Part of a machine's side shelf is open behind the heavy plate that carries its equipment. Cover it, so that dropped tools do not fall onto the slide below.

Take the corner between the shelf's inner edge and the heavy plate's rear edge as datum, with x outward and y rearward.

- A 75 mm square tube with 6 mm corner radii runs along x = 0 to 75. Another lies across the rear, y = 495 to 570. Their tops are level.
- The heavy plate, 14 mm thick, ends at y = 0.
- Post foot plates begin at x = 452.5. The slide below ends at x = 250; further out, gaps may stay open.
- It bears its own weight and a hand tool.
- The left and right shelves mirror each other.
- It is fixed for good and painted with the frame. 40 a year.

With hardly any load, a flat 3 mm sheet in S235 is enough, and it can be welded to the two mild steel tubes. It weighs about 5.9 kg.

The edges follow the neighbours. On the inner and rear sides the sheet stops 6 mm short of the tube's outside, where the corner radius ends. Its edge then lies on flat metal and leaves a step for the weld. It keeps 5 mm from the heavy plate and 5 mm from the post feet, so it touches neither if the frame moves in welding. The result is 441.5 x 559 mm. This covers the slide; a gap stays open along the outer side.

I leave it without folds or holes. One laser-cut blank then serves both sides: for the left shelf it is simply turned over.

The part in build123d (millimetres):

```python
"""Rear shelf sheet."""

from build123d import *

def pair(half, middle=0):
    return (middle - half, middle + half)


THICK = 3.04
TUBE = 75
TUBE_R = 6
FACE = TUBE / 2
HALF_WIDTH, FRAME_PITCH = 1300, 600
DEPTH = 2 * FRAME_PITCH + TUBE
POST_X = HALF_WIDTH - FACE
SHELF_X = 730
TAB_REACH = 80
STATION_Y = 440
STATION_HALF = 265


def slab(x, y, z, mode=Mode.ADD):
    """A box. Each size is (from, to), or one number: centred in x and y, from 0 in z."""
    spans = [s if isinstance(s, tuple) else pair(s / 2) for s in (x, y)] + [z if isinstance(z, tuple) else (0, z)]
    with Locations(tuple(sum(s) / 2 for s in spans)):
        Box(*(abs(b - a) for a, b in spans), mode=mode)


with BuildPart() as piece:
    slab((TUBE_R, POST_X - TAB_REACH - SHELF_X - 5), (5, DEPTH - STATION_Y - STATION_HALF - TUBE_R), THICK)

result = piece.part
```
